- Closes the underside of a machine cabinet behind its deck, and lets four leads in from below.
- Datum: x from the cabinet's middle, y from its front.
- Gap to close: between side walls at x = ±382 mm, from the deck's edge at y = 730 to a cross tube at y = 915.
- It lies on two frame tubes, which cover x = 125 to 205 on each side.
- Leads: an 8 mm supply cord, a 12 mm machine cable and two 8 mm air hoses, all bound for entries in the right wall. Each has an M20 gland with a nut 26 mm across flats.
- Load: its own weight and a tug on a lead.
- Oil mist and chips outside; a transformer inside.
- 100 a year.

This is a flat closing plate, so I laser-cut it from 2.28 mm DC01 sheet, 764 x 185 mm. It fills the gap from wall to wall and can be welded to both without a fold.

The leads go on to the right wall, and the tube blocks everything from x = 125 to 205. That leaves the strip from there to the wall at 382. The four 20.4 mm holes stand in two rows, at y = 780 and 870. In each row they are 45 mm apart, which leaves 15 mm between the corners of two nuts. The outermost nuts keep 25 mm from the tube and 22 mm from the wall. The cord and the machine cable share one row, the two hoses the other.

The model, in CadQuery:

```python
"""Rear belly."""

import cadquery as cq

SKIN = 2.28
CAB_D = 970
CAB_Y = CAB_D / 2
WALL_IN = 382
CROSS_TUBE = (40, 40, 5)
BACK_Y = 955
DECK_W = 490
REAR_BELLY_Y = (CAB_Y + DECK_W / 2, BACK_Y - CROSS_TUBE[0])
BELLY_GLANDS, BIG_GLAND = ((245, 780), (290, 780), (300, 870), (345, 870)), 20  # supply cord, machine cable and two air hoses come in from below

belly = (
    cq.Workplane("XY")
    .moveTo(0, sum(REAR_BELLY_Y) / 2)
    .rect(2 * WALL_IN, REAR_BELLY_Y[1] - REAR_BELLY_Y[0])
    .extrude(SKIN)
    .pushPoints(BELLY_GLANDS)
    .circle((BIG_GLAND + 0.4) / 2)
    .cutThruAll()
)

result = belly
```
